A 40 g toy robot shuffles forward on driven front wheels and needs a free wheel in each heel to carry its back.

- It turns on a fixed 1.5 mm steel pin whose axis is 6.0 mm above the table.
- The heel's side faces stand 3.4 mm apart at the hub, on bosses 3.5 mm across; round these the pocket is at least 4.2 mm wide.
- The round pocket about the axle is 12.8 mm across and open below.
- A child pressing 10 N on the head puts about 1 N on each wheel.
- It must roll freely with no upkeep on smooth tables, and must not drag in its pocket.
- 400,000 a year, two in each robot.

The axle height settles the diameter at 12 mm, which leaves 0.4 mm to the pocket. With about 1 N on it, strength is no issue; low friction is. Moulded acetal on a steel pin needs no bush or grease, and a 1.7 mm bore gives 0.2 mm of running play.

The hub is 3.0 mm wide and the rim 2.8, with 0.2 mm free on each side of the hub. The bore's play lets the wheel tip by 0.2 mm in the 2.4 mm between its lead-ins, about 5°, which brings the rim out to 1.9 mm from the middle. The pocket's wall is 2.1 mm out there, so only the small hub can rub on the heel's faces. Between hub and rim I leave a web of 1.1 mm and a rim 1.4 mm thick, which keeps the sections thin and the wheel round as it cools.

The tread's edges are rounded 0.5 mm. The tool parts at one edge of the tread, and the gate sits on the side of the rim, so neither leaves a bump on the rolling surface. Both mouths of the bore have a lead-in, so the wheel goes on either way round.

The model, in CadQuery:

```python
"""Rear wheel."""

import cadquery as cq

PLAY = 0.2  # running fits, on the diameter
LEAD_IN = 0.3  # chamfer at the mouth of a bore
PIN = 1.5
REAR_WHEEL_D = 12
REAR_WHEEL_W = 3
REAR_RIM_W = 2.8
REAR_RIM_T = 1.4
REAR_EDGE = 0.5


def bore(body, mouth, d, depth, lead=LEAD_IN):
    """A round hole with a lead-in at its mouth."""
    return body.faces(mouth).workplane().cskHole(d, d + 2 * lead, 90, depth=depth, clean=False)


recesses = (
    cq.Workplane("XY")
    .pushPoints([(0, 0, 1.55), (0, 0, -1.55)])
    .cylinder(2, REAR_WHEEL_D / 2 - REAR_RIM_T)
)

wheel = (
    cq.Workplane("XY")
    .cylinder(REAR_RIM_W, REAR_WHEEL_D / 2)
    .edges("%CIRCLE")
    .fillet(REAR_EDGE)
    .cut(recesses)
    .union(cq.Workplane("XY").cylinder(REAR_WHEEL_W, PIN / 2 + 1.1))
)
for mouth in ("<Z", ">Z"):
    wheel = bore(wheel, mouth, PIN + PLAY, REAR_WHEEL_W / 2)

result = wheel
```
